- Moving iron of a breaker's short-circuit release. A three-turn coil round it must leave it at rest at 240 A and pull it up by 400 A.
- Datum: the floor of the plastic bobbin in which it slides. The bore is 7.0 mm at the floor and widens to 7.4 mm at 19.9 mm.
- A fixed steel core faces it, 15.9 mm above the floor. The stroke is 4 mm.
- It carries a plastic striker, whose head is 3.0 mm across and 2 mm thick. The underside of the head must lie 4.9 mm above the floor at rest.
- A spring, 2.8 mm outside, stands between that head and the core. It is 9 mm long at rest, presses with 1.3 N and goes solid at about 3.5 mm.
- It must slide freely for 4,000 operations, indoors.
- Two to a breaker, 200,000 a year.

The plunger has to magnetise easily and let go again, which calls for a soft, low-carbon steel. C10C also suits cold heading, which makes the body and extrudes its well backward in one blow. Zinc plating keeps rust out of the narrow fit.

The length follows from the stroke: 15.9 − 4 = 11.9 mm. The diameter is 6.8 mm, which leaves 0.1 mm all round at the bobbin's floor, where the bore is tightest.

The well is 3.2 mm wide, for the striker's head and the spring, and 7 mm deep. That puts its floor 4.9 mm above the bobbin's. When the plunger meets the core, the spring still has 7 − 2 = 5 mm, so it does not go solid and the iron faces can close.

About 376 mm³ of steel weighs 376 × 0.00785 = 3 g, which a short circuit can move quickly.

The part in build123d (millimetres):

```python
"""Plunger."""

from build123d import *

PLUNGER_D = 6.8
PLUNGER_L = 11.9
WELL_D = 3.2
WELL = 7


def make_round(*steps, hole=0, floor=0):
    """Steps (diameter, length) along z, with a hole from floor to the top."""
    with BuildPart() as piece:
        z = 0
        for d, length in steps:
            with BuildSketch(Plane.XY.offset(z)):
                Circle(d / 2)
            extrude(amount=length)
            z += length
        if hole:
            with Locations((0, 0, z)):
                Hole(hole / 2, z - floor)
    return piece.part


result = make_round((PLUNGER_D, PLUNGER_L), hole=WELL_D, floor=PLUNGER_L - WELL)
```
